This cover closes the front and the middle of a gripper's mechanism against chips. The datum is the middle of the band's top face, on which it stands, z up, x along the jaws' travel, front toward -y; sizes in mm.

- The metal head inside is 43.8 x 19.2 and 18 high. The band's outline outside is 47 x 22.
- Open pin holes, 2.48 across, lie in the head's front at x ±17, z 4.4; the pins start 1.6 down.
- Each end of the head has an open slot 6.5 wide, centred on y 0.
- Two jaws, 9.965 thick, slide out through the ends from z 6.7 up. Their side grooves span z 13.0 to 16.7, with a 5.8 web between. Their feet reach z 17.9; their posts come within 17.8 of each other.
- A rear cover closes the ends behind y 7.3.
- It goes on last, from the front, without tools. Fingers need the space above z 20.
- 10,000 a year; 5 to 60 °C.

Tool-free fitting from one side suggests a snap-on moulding, and polyamide is tough enough for the snaps. The front wall is 1.3 mm thick and follows the band's outline.

The end walls run on under the jaws to y 7.3, with 0.3 to 0.4 mm below the jaws. Above that, tabs 3.1 mm high reach into the jaws' front grooves and narrow the gap where chips could enter. They are the reason that the cover has to slide on from the front.

Between the posts an 11.5 x 15 mm bridge covers the middle. It leaves about 3 mm to each post with the jaws shut, and it is thin, about 0.8 mm, to clear the jaws' feet.

Two pegs of 2.1 mm stand in the mouths of the pin holes and locate the cover. Barbs of 0.6 mm drop into the slots at the head's ends and hold it. A slide from above forms the bridge, and one from below the barbs.

CAD program (CadQuery, mm):

```python
"""Front cover. Front wall, the end walls under the jaws, and the bridge. It slides on from the front."""

import math
import cadquery as cq

WIDTH, THICK = 47.0, 22.0
ARCH = 0.9  # rise of the narrow faces
CORNER_R = 0.3
SHOULDER_Z = 38.0
BAND_H = 3.0
COVER_H = 19.0
COVER_Z = SHOULDER_Z + BAND_H
LEAD_IN = 0.3
SWITCH_W = 6.5
PIVOT_X, PIVOT_Z = 17.0, 45.4
PIN_D = 2.5
GUIDE_W = 10.0
JAW_Z = 47.7
GROOVE_Z, GROOVE_W, WEB_T = 6.3, 3.7, 5.8
HEAD_W = 43.8
HEAD_T = 19.2
WALL, FIT, DRAFT = 1.3, 0.1, 0.6
TOP_WALL = 0.9
MOULD_R = 0.35  # inside corners of the mouldings
JAW_GAP = 0.3
COVER_R = 0.4
SEAM_Y = 7.3
BRIDGE_W, BRIDGE_LONG, BRIDGE_R = 11.5, 15.0, 2.0
LINE_W, LINE_DEEP = 0.25, 0.15  # moulded line round the bridge's root
PEG_D, PEG_LONG = PIN_D - 0.4, 1.3  # stand in the mouths of the pin holes
BARB, BARB_LONG, BARB_H = 0.6, 2.0, 3.0
SLOPE = math.tan(math.radians(DRAFT))

OPENING = -(GUIDE_W / 2 + JAW_GAP)
INNER_Y = -(HEAD_T / 2 + FIT)


def body_outline():
    """Flat broad faces and arched narrow ones."""
    x, y = WIDTH / 2 - ARCH, THICK / 2
    return (
        cq.Workplane("XY")
        .moveTo(x, -y)
        .threePointArc((WIDTH / 2, 0), (x, y))
        .lineTo(-x, y)
        .threePointArc((-WIDTH / 2, 0), (-x, -y))
        .close()
    )


def cover_skin():
    """Outside of the front cover, from the band's top face. The top has draft toward the front."""
    below_top = (
        cq.Workplane("YZ")
        .polyline([
            (-THICK, -COVER_H),
            (THICK, -COVER_H),
            (THICK, COVER_H + SLOPE * (THICK - OPENING)),
            (-THICK, COVER_H + SLOPE * (-THICK - OPENING)),
        ])
        .close()
        .extrude(WIDTH, both=True)
    )
    return (
        body_outline()
        .extrude(2 * COVER_H)
        .edges("|Z")
        .fillet(COVER_R + FIT)
        .intersect(below_top)
        .faces(">Z")
        .edges()
        .fillet(COVER_R)
    )


def cover_room(deep=THICK):
    """The drafted room inside the front cover."""
    x, y, z = HEAD_W / 2 + FIT, INNER_Y, COVER_H - TOP_WALL
    far, grow = y + deep, SLOPE * deep
    profile = (
        cq.Workplane("YZ")
        .polyline([(y, -COVER_H), (y, z), (far, z + grow), (far, -COVER_H)])
        .close()
        .extrude(WIDTH, both=True)
    )
    return (
        cq.Workplane("XY", origin=(0, 0, -COVER_H))
        .polyline([(-x, y), (x, y), (x + grow, far), (-x - grow, far)])
        .close()
        .extrude(2 * COVER_H)
        .edges("|Z and <Y")
        .fillet(2 * MOULD_R)
        .intersect(profile)
        .faces(">Z")
        .edges("not >Y")
        .fillet(MOULD_R)
    )


def cover_shell():
    """The front part of the skin. It has a tab in the jaws' grooves, and runs on under the jaws."""
    tab = -(WEB_T / 2 + JAW_GAP)
    sill, low = JAW_Z - COVER_Z - JAW_GAP, JAW_Z - COVER_Z + GROOVE_Z + JAW_GAP
    high = low + GROOVE_W - 2 * JAW_GAP
    drop = SLOPE * (SEAM_Y - OPENING)
    section = (
        cq.Workplane("YZ")
        .polyline([
            (-THICK, 0), (SEAM_Y, 0), (SEAM_Y, sill - drop), (OPENING, sill),
            (OPENING, low), (tab, low), (tab, high), (OPENING, high),
            (OPENING, 2 * COVER_H), (-THICK, 2 * COVER_H),
        ])
        .close()
        .extrude(WIDTH, both=True)
        .edges("|X")
        .filter(lambda e: abs(e.Center().y - tab) < 1e-6)
        .fillet(CORNER_R)
    )
    return cover_skin().intersect(section)


def bridge_outline(grow=0.0):
    return (
        cq.Sketch()
        .rect(BRIDGE_W + 2 * grow, BRIDGE_LONG + 2 * grow)
        .vertices()
        .fillet(BRIDGE_R + grow)
    )


def cover_pegs():
    return (
        cq.Workplane("XZ", origin=(0, INNER_Y, PIVOT_Z - COVER_Z))
        .pushPoints([(-PIVOT_X, 0), (PIVOT_X, 0)])
        .circle(PEG_D / 2)
        .extrude(-PEG_LONG)
        .faces(">Y")
        .edges()
        .chamfer(LEAD_IN)
    )


top = cq.Workplane("XY", origin=(0, 0, COVER_H))
bridge = top.placeSketch(bridge_outline()).extrude(-WALL)
line = (
    top.placeSketch(bridge_outline(LINE_W))
    .extrude(LINE_DEEP, both=True)
    .cut(top.placeSketch(bridge_outline()).extrude(2 * LINE_DEEP, both=True))
)

# Barbs that drop into the switch slots
catch = FIT - SWITCH_W / 2
barb = (
    cq.Workplane("XY")
    .polyline([
        (HEAD_W / 2 + FIT - BARB, catch),
        (HEAD_W / 2 + BARB, catch),
        (HEAD_W / 2 + BARB, catch + BARB_LONG),
        (HEAD_W / 2 + FIT - BARB, catch + LEAD_IN),
    ])
    .close()
    .extrude(BARB_H)
)

cover = (
    cover_shell()
    .union(bridge)
    .cut(cover_room())
    .cut(line)
    .union(cover_pegs())
    .union(barb)
    .union(barb.mirror("YZ"))
)

result = cover
```
